A contactor opens and closes 20 A at 230 V AC between pairs of small contact pieces, one on a fixed copper bar and one on a moving bridge. Both carriers are copper strip, 4.8 mm wide and 1.2 mm thick, and their facing surfaces stand 1.6 mm apart when closed. The same piece serves on both sides. A spring presses each pair together with only 0.7 N, and the bridge can tilt a little. There is at least 1 mm free behind the strip. The piece must conduct into the strip, survive arcs and not weld in normal switching. Eight go into each contactor, 2.4 million a year.

Silver-nickel conducts well, stands the arc and resists welding at this current. Since the alloy is dear, it goes only where the contacts touch. Cold heading from drawn wire gives the head and a straight shank without waste, and leaves the alloy dense and ductile enough to stake; the tail is formed only once the shank is through the strip.

Two equal pieces share the 1.6 mm, so each head is 0.8 mm high. At 3.6 mm diameter it leaves 0.6 mm of copper on each side of the strip. The face is crowned by 0.2 mm, so a tilted bridge still touches near the middle, and 0.7 N acts on a small spot rather than on an edge.

A 1.8 mm shank passes through the strip and leaves 1.5 mm of copper on either side of its hole, more than the strip's thickness. Its end is staked to a tail of 2.4 mm diameter and 0.3 mm height, which clamps the head on the copper without solder.

CAD program (CadQuery, mm):

```python
"""Contact tip. A crowned contact rivet, with its tail staked."""

import cadquery as cq

BAR_T = 1.2
TIP_D = 3.6
TIP_H = 0.8
TIP_CROWN = 0.2
TIP_SHANK = 1.8
TIP_TAIL_D = 2.4
TIP_TAIL_H = 0.3

rim, shank, tail = (TIP_D / 2, TIP_H - TIP_CROWN), TIP_SHANK / 2, -BAR_T - TIP_TAIL_H
crown_r = ((TIP_D / 2) ** 2 + TIP_CROWN**2) / (2 * TIP_CROWN)

result = (
    cq.Workplane("XZ")
    .moveTo(0, TIP_H)
    .radiusArc(rim, crown_r)
    .lineTo(TIP_D / 2, 0)
    .lineTo(shank, 0)
    .lineTo(shank, -BAR_T)
    .lineTo(TIP_TAIL_D / 2, -BAR_T)
    .lineTo(TIP_TAIL_D / 2, tail)
    .lineTo(0, tail)
    .close()
    .revolve(360, (0, 0, 0), (0, 1, 0))
)
```
